- Ties off the line that lifts one finger of a glove. The length is set by hand on the wearer, without a tool, and must then stay put.
- 40 a year, four in each glove.
- It sits on the front face of a silicone fingertip block, 16 mm wide and 13.65 mm high. Datum: the middle of that face's lower edge.
- A nylon guide tube, 2.5 mm outside and 1.6 mm bore, stands 1 mm out of the face at a height of 11 mm. The line comes out of it.
- Below 7.5 mm the face is open: a pocket at least 3.5 mm deep lies behind it.
- Line: braided polyethylene, 0.5 mm.
- Pull: 16.7 N in use and 60 N at worst, back toward the hand.
- Fingers and cloth brush against it.

A line that is set by hand and must not creep wants a cleat. I cut one from 2 mm aluminium sheet, 10 mm wide, by laser. Drilling follows, then tumbling, so that no edge cuts the line or the glove.

The line leaves by a 1.5 mm eye, countersunk in front, and goes down to a waist 4 mm wide at a height of 5 mm. There the block's pocket leaves room behind the plate for the turns. The notches are 3 mm high and take four turns of 0.5 mm line side by side. With a friction of 0.1, four turns reduce 60 N to 60/e^(0.1 × 8π) = 5 N, which two half hitches and a stopper knot hold.

Behind the eye, a seat 2.6 mm wide and 1 mm deep takes the end of the guide tube. It centres the anchor and passes part of the pull to the tube, so the soft face doesn't bear it alone.

CAD program (CadQuery, mm):

```python
"""Tip anchor. A plate on the end of the tip block and of its guide tube. Two notches leave the waist, which stands clear in front of the block's pocket."""

import cadquery as cq

GRIP = 0.02  # tolerance for finding the waist's corners
WEB = 4
TENDON_ARM = 9  # line above the middle of the web, a hinge 4 mm thick behind the block and flush with its underside
LINE_Z = WEB / 2 + TENDON_ARM
TUBE_PROUD = 1
LINE_D = 0.5  # braided polyethylene fishing line: it bears 400 N, and stretches 0.3 mm under the pull
ANCHOR, ANCHOR_WIDTH, ANCHOR_FOOT, ANCHOR_EAVE, ANCHOR_TOP, ANCHOR_CREST = 2, 10, 1, 10, 14, 3
ANCHOR_EYE, ANCHOR_SINK, ANCHOR_SEAT_D = 1.5, 2.3, 2.6  # the seat takes the guide tube's end, and passes the pull on to it
WAIST, WAIST_Z, WAIST_R, HITCH = 4, 5, 0.5, 4 * LINE_D


def anchor_corners():
    """Clockwise, as (y, z)."""
    half, waist, notch = ANCHOR_WIDTH / 2, WAIST / 2, HITCH / 2 + WAIST_R
    side = [(half, ANCHOR_FOOT), (half, WAIST_Z - notch), (waist, WAIST_Z - notch), (waist, WAIST_Z + notch), (half, WAIST_Z + notch),
            (half, ANCHOR_EAVE), (ANCHOR_CREST / 2, ANCHOR_TOP)]
    return [(-y, z) for y, z in side] + side[::-1]


result = (
    cq.Workplane("YZ")
    .polyline(anchor_corners())
    .close()
    .extrude(-ANCHOR)
    .edges("|X")
    .filter(lambda e: abs(abs(e.Center().y) - WAIST / 2) < GRIP)
    .fillet(WAIST_R)
    .faces("<X")
    .workplane(origin=(-ANCHOR, 0, LINE_Z))
    .cskHole(ANCHOR_EYE, ANCHOR_SINK, 90)
    .faces(">X")
    .workplane(origin=(0, 0, LINE_Z))
    .hole(ANCHOR_SEAT_D, TUBE_PROUD)
)
```
